A quadcopter's speed controller loses about 8 W through each face of its board, and this piece passes that to air that flows along y. In mm from the board's centre, the transistors form two strips, 3.3 wide, at x = ±14, from y = -11.7 to 11.7, with their tops 1 above the board. Insulating adhesive pads, 0.5 thick, lie on them. Solder on the motor pads begins at x = ±17.9 and must not be touched. Rubber grommets, 6.5 across, stand at (±15.25, ±15.25), and a socket begins at y = 14.2. On the tighter side a plate lies 6.5 from the board's face. Dust and vibration are normal; 6,000 a year.

Fins all of one section suit a standard way of buying aluminium: a 6063-T6 profile, sawn to length.

The sink is 31 mm wide, which covers all but the outer 0.15 mm of each transistor strip and stays 2.4 mm from the solder. It is 27 mm long and clears the socket. Eleven fins, 1 mm thick with 2 mm gaps, run along the airflow and give about 21 cm² of surface, against 8 cm² for a flat plate of that size. The base is 1.4 mm thick, to spread heat inward from the strips at its edges.

The height is 3.5 mm. With transistor and pad that takes 5 of the 6.5 mm and leaves 1.5 mm before the plate. The four corners are milled away on a 6.7 mm circle, which clears the grommets by 0.1 mm. Black anodising adds insulation.

The model, in build123d:

```python
"""Heat sink. Origin over the board's centre; z = 0 is the face on the pads, 1.5 from the board's face, and the fins point away from the board."""

from build123d import *

UP = (Align.CENTER, Align.CENTER, Align.MIN)
STACK_PITCH = 30.5
GROMMET_D = 6.5
SINK_W, SINK_L, SINK_BASE, SINK_H, FINS, FIN_T = 31, 27, 1.4, 3.5, 11, 1  # one on each face of the speed controller
SINK_NOTCH_D = GROMMET_D + 0.2  # its corners are cut away round the four grommets


def pairs(*places):
    return [(side * x, y) for x, y in places for side in (1, -1)]


def square(pitch, y=0):
    return pairs((pitch / 2, y + pitch / 2), (pitch / 2, y - pitch / 2))


def sink_section():
    """The corners of the heat sink's profile, across and up."""
    pitch, corners = (SINK_W - FIN_T) / (FINS - 1), [(-SINK_W / 2, 0), (SINK_W / 2, 0)]
    for k in range(FINS):
        x = SINK_W / 2 - k * pitch
        corners += [(x, SINK_BASE)] * (k > 0) + [(x, SINK_H), (x - FIN_T, SINK_H)] + [(x - FIN_T, SINK_BASE)] * (k < FINS - 1)
    return corners


with BuildPart() as sink:
    with BuildSketch(Plane.XZ):
        Polygon(*sink_section(), align=None)
    extrude(amount=SINK_L / 2, both=True)
    with Locations(*square(STACK_PITCH)):
        Cylinder(SINK_NOTCH_D / 2, SINK_H, align=UP, mode=Mode.SUBTRACT)

result = sink.part
```
